A field robot carries its battery, controllers and payload, 20 kg in all, on a deck below three cross rails; 200 are needed a year. The rails are 25.4 mm wide with undersides in one plane, and their centrelines lie 0, 249.5 and 392.5 mm behind the front one. They run between side plates 469.9 mm apart. Measured sideways from the middle, the front rail has 5.1 mm through holes at ±162 and ±192, and each of the others has 4.9 mm holes in its lower wall at 0 and ±192. The heaviest item, a battery 180 mm wide, may stand midway between the first two rails. Rain and mud reach the deck from below.

The rails stand above the deck and already fence the load, so the deck can be a flat sheet with no folds. It is laser-cut from 3 mm 5052-H32, which resists weather, and powder coated.

The worst load is 200 N in mid-span. It bends the sheet by 200 × 249.5 / 4 = 12.5 N m. On a strip only as wide as the battery that is 46 MPa, with a sag of about 2.3 mm between the rails.

The deck hangs from its fixings, though, and the front rail has none between the bolts at ±162. The front half of the load, 100 N, therefore also bends the sheet sideways, by 100 × 324 / 4 = 8.1 N m. On the 140 mm from the front edge to mid-span that is 39 MPa, with a sag of about 3.2 mm at the front rail. Half of this reaches the battery's middle, which so sinks by about 3.9 mm in all. 5052-H32 yields at about 190 MPa, so the sheet holds.

The sheet is 468.9 mm wide, which leaves 0.5 mm at each side plate, and 420 mm long, so it reaches past the front rail's underside and ends flush with the rear rail.

Fixing holes are 5.5 mm. They take four No. 10 bolts through the front rail and six 4.8 mm blind rivets into the other two, whose inside cannot be reached. Four more holes of 5.1 mm lie in the open bays.

CAD program (build123d, mm):

```python
"""Tray. x runs rearward, with the front rail's centreline at x = 105; y is measured from the middle, and the underside is z = 0."""

from build123d import *

INNER_WIDTH = 469.9
CORNER_R = 3
RAIL = 25.4
RAIL_HEIGHT = 59
FRONT_RAIL, CROSS_RAILS = (105, RAIL_HEIGHT), [(354.5, RAIL_HEIGHT), (497.5, RAIL_HEIGHT)]
TRAY_T, TRAY_FRONT, TRAY_W = 3, 90, INNER_WIDTH - 1
TRAY_REAR = CROSS_RAILS[1][0] + RAIL / 2
TRAY_HOLES, TRAY_HOLE_D = [(x, y) for x in (278, 434) for y in (-125, 125)], 5.1
TRAY_BOLTS, TRAY_FIXING_D = [-192, -162, 162, 192], 5.5
TRAY_RIVETS = [-192, 0, 192]

with BuildPart() as tray:
    with BuildSketch():
        with Locations(((TRAY_FRONT + TRAY_REAR) / 2, 0)):
            RectangleRounded(TRAY_REAR - TRAY_FRONT, TRAY_W, CORNER_R)
    extrude(amount=TRAY_T)
    with Locations(*TRAY_HOLES):
        Hole(TRAY_HOLE_D / 2)
    with Locations(*[(FRONT_RAIL[0], y) for y in TRAY_BOLTS], *[(x, y) for x, _ in CROSS_RAILS for y in TRAY_RIVETS]):
        Hole(TRAY_FIXING_D / 2)

result = tray.part
```
